- Swinging leg that joins a crawler's pivot shaft to a driven wheel. Datum: pivot axis, y up the leg, with the wheel's axle at y = -107.
- Shaft: hexagon 12.92 mm across flats and 9 mm long, of which a 4 mm doubling plate takes the outer part. That plate reaches down to y = -56 and is bolted through at (±11, -48), M4.
- Outboard at the axle: a bearing cap with a 27.96 mm spigot and three M3 screws on an 18 mm radius, one of them straight up the leg.
- Inboard: a gear case reaching up to y = -61, with 2.5 mm dowels at (±18.5, -71.5) and M3 screws passing through the leg at (±17.5, -90.5) and (±15, -65).
- The deck slot leaves 19.5 mm each side of the centreline, 20 to 25 mm below the pivot.
- Load: 187 N across the leg at the wheel's centre, 45 mm outboard of the leg's inner face. Wet; 40 a year.

A flat plate can do this, because its neighbours stiffen most of it. The doubling plate ends at y = -56 and the gear case begins at -61, so only a 5 mm strip stands alone. There the section is about 42 x 5 mm, and the offset wheel twists it with 187 x 42.5 = 7950 N mm. That gives 3 x 7950 / (42 x 5²) = 23 MPa, low for 6061.

The 5 mm thickness fills what the doubling plate leaves of the hexagon. The blank is laser-cut. The 28 mm bore and the holes round it are then milled in one set-up, since they place the gear case against the axle. The hexagon is broached to 13 mm and bonded to the shaft.

The outline grows from a 15 mm radius at the pivot, through 20 mm half width, to 23 mm round the axle. This leaves 9 mm outside the bore for the cap's threads. The case screws' heads sink 2.5 mm into the plate.

The model, in build123d:

```python
"""Main leg."""

import math
from build123d import *

LEG_LENGTH = 107
CLEAR = {2.5: 2.9, 3: 3.4, 4: 4.5, 5: 5.5}
LEAD = 0.4  # lead-in chamfers
LEG_T = 5
LEG_HEX = 13
LEG_OUTLINE = ((0, 15), (38, 20), (LEG_LENGTH, 23))  # distance from the pivot, half width
HORN_BOLTS = [(-11, -48), (11, -48)]
CASE_BOLTS = [(side * x, y) for side in (-1, 1) for x, y in ((17.5, 16.5), (15, 42))]
CASE_BOLT_SINK = 2.5
CASE_DOWELS, DOWEL = [(-18.5, 35.5), (18.5, 35.5)], (2.5, 8)
CAP_SPIGOT = 28
FLANGE_BOLT_R = 18


def polar(r, angle):
    return (r * math.cos(math.radians(angle)), r * math.sin(math.radians(angle)))


def ring(r, count, start=0):
    return [polar(r, start + 360 * k / count) for k in range(count)]


def belt(circles):
    """The outline drawn taut round circles (x, y, r) that are listed counter-clockwise."""
    tangents = []
    for (x0, y0, r0), (x1, y1, r1) in zip(circles, circles[1:] + circles[:1]):
        normal = math.degrees(math.atan2(y1 - y0, x1 - x0) - math.acos((r0 - r1) / math.hypot(x1 - x0, y1 - y0)))
        tangents.append((Vector(x0, y0) + polar(r0, normal), Vector(x1, y1) + polar(r1, normal), normal))
    with BuildSketch() as outline:
        with BuildLine():
            for (start, end, normal), (onward, _, turned), (x, y, r) in zip(tangents, tangents[1:] + tangents[:1], circles[1:] + circles[:1]):
                Line(start, end)
                ThreePointArc(end, Vector(x, y) + polar(r, normal + (turned - normal) % 360 / 2), onward)
        make_face()
    return outline.sketch


def turned(points):
    """A half section (r, z), ready to be revolved about z."""
    with BuildSketch(Plane.XZ) as section:
        with BuildLine():
            Polyline(*points, close=True)
        make_face()
    return section.sketch


def led_in(d, depth, through=False):
    """Cutter for a bore under z = 0, with a lead-in at its mouth, or at both."""
    r = d / 2
    end = [(r, LEAD - depth), (r + LEAD, -depth)] if through else [(r, -depth)]
    with BuildPart() as bore:
        revolve(turned([(0, 0), (r + LEAD, 0), (r, -LEAD), *end, (0, -depth)]), Axis.Z)
    return bore.part


def leg_outline():
    (_, top), (knee, waist), (end, foot) = LEG_OUTLINE
    return belt([(0, 0, top), (0, -knee, waist), (0, -end, foot), (0, -knee, waist)])


def leg_blank(outline, thickness):
    with BuildPart() as leg:
        extrude(outline, amount=thickness, dir=(0, 0, 1))
        with BuildSketch():
            RegularPolygon(LEG_HEX / 2, 6, major_radius=False)
            with Locations(*HORN_BOLTS):
                Circle(CLEAR[4] / 2)
        extrude(amount=thickness, mode=Mode.SUBTRACT)
    return leg.part


with BuildPart() as leg:
    add(leg_blank(leg_outline(), LEG_T))
    with Locations((0, -LEG_LENGTH, LEG_T)):
        add(led_in(CAP_SPIGOT, LEG_T), mode=Mode.SUBTRACT)
        with Locations(*CASE_DOWELS):
            Hole(DOWEL[0] / 2 + 0.01)
        with Locations(*ring(FLANGE_BOLT_R, 3, 90)):
            Hole(1.5)
        with Locations(*CASE_BOLTS):
            CounterBoreHole(CLEAR[3] / 2, 3, CASE_BOLT_SINK)

result = leg.part
```
